Rental fitters change the backup battery of a robot through a window in the connector plate at the rear of its base, and this part closes the window and brings battery and board out with it. From the window's centre, the opening is 100 wide and 42 high in 4 mm steel, with M4 threads at ±48 across and ±27 up. Connectors and screw heads nearby leave room to ±62 across, 37 up and 34 down; from 5 mm off the plate outward, a socket's screw cap leaves only 33.6 up, and the lid has to pass it on the way out. Inside, a shelf that weighs about 0.3 kg with its cargo hangs on two M3 screws at ±40 across and 1.5 down, which are put in from the shelf's side; the hall is dry and dusty, and 800 are made a year.

A flat plate does everything asked, so this is 3 mm DC01 sheet, laser cut and zinc plated against rust in stands that wait between hires.

At 110 by 66 with R5 corners it overlaps the window by 5 mm at the sides and 12 above and below. The wider margin is where the four M4 screws sit, through Ø4.5 holes, and the whole plate stays inside the room between the connectors.

The shelf's screws come from inside, so their threads are in the lid itself. Tapped through 3 mm, an M3 gets six turns, ample for 0.3 kg. The shelf therefore stays on the lid when its four outer screws are undone, and the fitter has battery and board in hand while everything else in the connector plate stays put.

The part in build123d (millimetres):

```python
"""Battery lid, drawn in the connector plate's coordinates: the window's centre is at LID_AT, y is up, and z = 0 is the outer face."""

import math
from collections import namedtuple
from build123d import *

SIDES = {"+Z": Plane.XY, "-Z": Plane((0, 0, 0), (1, 0, 0), (0, 0, -1)), "+X": Plane.YZ, "-X": Plane((0, 0, 0), (0, 1, 0), (-1, 0, 0)),
         "-Y": Plane.XZ, "+Y": Plane((0, 0, 0), (1, 0, 0), (0, 1, 0))}
LEAD_IN = 0.5
DRILL_POINT, JIG_DRILL_POINT = 0.18, 0.3  # of the diameter, at 140 and 118 degrees
PITCHES = {3: 0.5, 4: 0.7, 5: 0.8, 6: 1, 8: 1.25, 10: 1.5, 12: 1.75}
CLEAR = {3: 3.4, 4: 4.5, 5: 5.5, 6: 6.6, 8: 9, 10: 11}
SHEET = 3  # covers
LID_AT = (60, 46)
LID = (110, 66)
LID_SCREWS = (96, 54)
SHELF_Y = LID_AT[0]
SHELF_Z = 27.5


def area(points):
    return sum(p[0] * q[1] - p[1] * q[0] for p, q in zip(points, [*points[1:], points[0]])) / 2


def corners(points):
    """Each corner (x, y, radius) of a closed outline as the start, middle and end of its arc."""
    out = []
    for before, here, after in zip([points[-1], *points], points, [*points[1:], points[0]]):
        p, r = Vector(*here[:2]), here[2] if len(here) > 2 else 0
        a, b = (Vector(*before[:2]) - p).normalized(), (Vector(*after[:2]) - p).normalized()
        half = math.acos(max(-1, min(1, a.dot(b)))) / 2
        out.append((p + a * (r / math.tan(half)), p + (a + b).normalized() * (r / math.sin(half) - r), p + b * (r / math.tan(half))) if r else (p, p, p))
    return out


def outline(points, plane=Plane.XY):
    """A sketch from its corners."""
    arcs, edges = corners(points if area(points) > 0 else points[::-1]), []
    for (start, middle, end), (following, _, _) in zip(arcs, [*arcs[1:], arcs[0]]):
        if (end - start).length > 1e-6:
            edges.append(Edge.make_three_point_arc(start, middle, end))
        if (following - end).length > 1e-6:
            edges.append(Edge.make_line(end, following))
    return plane * Face(Wire(edges))


def profile(points, at=Location()):
    """A half section (radius, height, corner radius), to revolve about the z of at."""
    return at * outline(points, Plane.XZ)


def rectangle(x0, y0, x1, y1, r=0):
    return [(x0, y0, r), (x1, y0, r), (x1, y1, r), (x0, y1, r)]


def centred(size, at=(0, 0), r=0):
    return rectangle(at[0] - size[0] / 2, at[1] - size[1] / 2, at[0] + size[0] / 2, at[1] + size[1] / 2, r)


def grid(size, at=(0, 0)):
    return [p[:2] for p in centred(size, at)]


def spot(side, at, level):
    """The point at that level along the side's axis; at gives the other two coordinates, in their order."""
    k = "XYZ".index(side[1])
    return Vector(*at[:k], level, *at[k:])


def seat(side, at=(0, 0), level=0):
    """A place whose z looks out toward that side."""
    return Pos(spot(side, at, level)) * Location(SIDES[side])


Flat = namedtuple("Flat", "name side box top floor")
Bore = namedtuple("Bore", "name side at d top floor cored fit island", defaults=(0, False, 0))  # cored: what is open already
Pocket = namedtuple("Pocket", "name side points top floor")
Holes = namedtuple("Holes", "name side at d top floor kind through pitch", defaults=("drill", False, 0))  # kind: drill, tap, ream or sink
Passage = namedtuple("Passage", "name start end d")  # a hole between two points, drilled in a jig
Tapping = namedtuple("Tapping", "name place d depth through pitch", defaults=(False, 0))  # a thread down the z of place, drilled in a jig


def pitch_of(holes):
    return holes.pitch or PITCHES[holes.d]


def machine(features):
    """Takes the features out of the part that is being built."""
    for kind in (Flat, Pocket, Bore, Holes, Tapping, Passage):
        tools = []
        for f in (f for f in features if isinstance(f, kind)):
            if kind is Passage:
                place, depth = Location(Plane(f.start, z_dir=f.end - f.start)), (f.end - f.start).length
                tools.append(place * Solid.revolve(profile([(0, 0), (f.d / 2, 0), (f.d / 2, depth), (0, depth + JIG_DRILL_POINT * f.d)]), 360, Axis.Z))
                continue
            depth = f.depth if kind is Tapping else abs(f.top - f.floor)
            if kind in (Flat, Pocket):
                points = rectangle(*f.box) if kind is Flat else f.points
                face = outline([(u, v * (-1 if f.side in ("-X", "+Y", "-Z") else 1), r) for u, v, r in points], Plane(seat(f.side, level=f.floor)))
                tools.append(Solid.extrude(face, SIDES[f.side].z_dir * depth))
                continue
            r = f.d / 2
            if kind is Bore:
                mouth = [(r, depth - LEAD_IN), (r + LEAD_IN, depth)] if f.fit else [(r, depth)]
                section, places = [(f.island / 2, 0), (r, 0), *mouth, (f.island / 2, depth)], [seat(f.side, f.at, f.floor)]
            else:
                jig = kind is Tapping
                pilot = (jig or f.kind == "tap") and not f.through
                core, run_out, top = *((r - pitch_of(f) / 2, 2 * pitch_of(f)) if pilot else (0, 0)), depth + jig
                section = [*([(0, -run_out - (JIG_DRILL_POINT if jig else DRILL_POINT) * 2 * core), (core, -run_out), (core, 0)] if pilot else [(0, 0)]), (r, 0), (r, top), (0, top)]
                places = [f.place * Pos(0, 0, -depth)] if jig else [seat(f.side, at, f.floor) for at in f.at]
            tool = Solid.revolve(profile(section), 360, Axis.Z)
            tools += [place * tool for place in places]
        if tools:
            add(tools, mode=Mode.SUBTRACT)


def holes_through(name, at, d, thickness, kind="drill"):
    return Holes(name, "+Z", at, d, thickness, 0, kind, True)


SHELF_SCREWS = [(SHELF_Y + y, SHELF_Z + 17) for y in (-40, 40)]
LID_TAPS = [holes_through("Shelf threads", SHELF_SCREWS, 3, SHEET, "tap")]

with BuildPart() as lid:
    extrude(outline(centred(LID, LID_AT, 5)), SHEET)
    machine([holes_through("Screw holes", grid(LID_SCREWS, LID_AT), CLEAR[4], SHEET), *LID_TAPS])

result = lid.part
```
